The front edge of a desk cabinet's right-hand wall shows raw board and needs a cover that also frames the flap. The wall is 18 mm thick and 382 mm high, and its front leans back by 14 degrees. At the top the cover meets a similar one along the cabinet's top, at the outer corner; at the bottom it ends level with the wall. The shut flap lies inside the wall with a 2 mm gap, its outer face 8 mm behind the cabinet's front line. Hands and sleeves brush the edge daily, but it carries no load. One is needed per cabinet, 300 a year.

An edge that is touched every day should be solid wood, so this is a strip of teak, 12 mm wide and as thick as the wall, glued on and lacquered.

The flap's recess gives the section. A square strip would leave an 8 mm step beside the flap. Instead the front keeps a narrow land of 3 mm at the outer corner, then splays inward at 30 degrees. It falls 8.7 mm over the remaining 15 mm and so ends just behind the flap's face. About 2.8 mm of flat inner face is left behind the splay and its rounded edge, enough to keep that edge from being feather-thin.

The strip runs 394 mm up the slope. Its lower end is cut at 14 degrees to lie level, and its upper end has a compound mitre, so that it meets the top strip corner to corner. Everything but the rounding is straight sawing, with the grain along the strip.

Left as sawn, the outer corner would be a sharp 90 degrees just where hands pass. So the three long edges at the front are rounded to 1 mm, after gluing and before the lacquer; 1.7 mm of the land stays flat. The designer of the top strip is asked for the same 1 mm rounds along its front, since a sharp corner there would stand about 0.4 mm proud at the mitre.

The model, in CadQuery:

```python
"""Right lipping."""

from math import radians, tan
import cadquery as cq

PITCH = 44
BOARD = 18
LENGTH = 850
SIDE_LIP = 12
EDGE_R = 1                                       # long front edges, rounded after gluing and before the lacquer
LOW_Z = 324
CASE_UP = 19
CASE_DOWN = 8
LUG_FLAT = 3
SLOPE, LAND, SPLAY = 14, 3, 30                   # lean of the front; its edges splay inward from a narrow land
LUG_DROP, TOP_Z = BOARD + LUG_FLAT, LOW_Z + CASE_UP * PITCH
TIE_Z = TOP_Z - LUG_DROP - CASE_DOWN * PITCH     # the middle of the cabinet's floor
CASE_Z = TIE_Z - BOARD / 2
CASE_H = TOP_Z - CASE_Z
SPLAY_DEPTH = (BOARD - LAND) * tan(radians(SPLAY))


def side_lipping(side):
    """Section and ends: it runs up the slope from the outer front corner, cut level below and mitred above."""
    section = [(0, 0), (SIDE_LIP, 0), (SIDE_LIP, side * BOARD), (SPLAY_DEPTH, side * BOARD), (0, side * LAND)]
    ends = [(0, 0), (CASE_H, 0), (CASE_H - BOARD, side * BOARD), (0, side * BOARD)]
    strip = cq.Workplane("YZ").polyline(section).close().extrude(LENGTH, both=True)
    envelope = (
        cq.Workplane("XZ")
        .polyline(ends).close()
        .extrude(LENGTH, both=True)
        .rotate((0, 0, 0), (0, 0, 1), -SLOPE)
    )
    # the two edges at the glued face stay square
    return strip.intersect(envelope).edges("|X and (not >Y)").fillet(EDGE_R)


result = side_lipping(1)
```
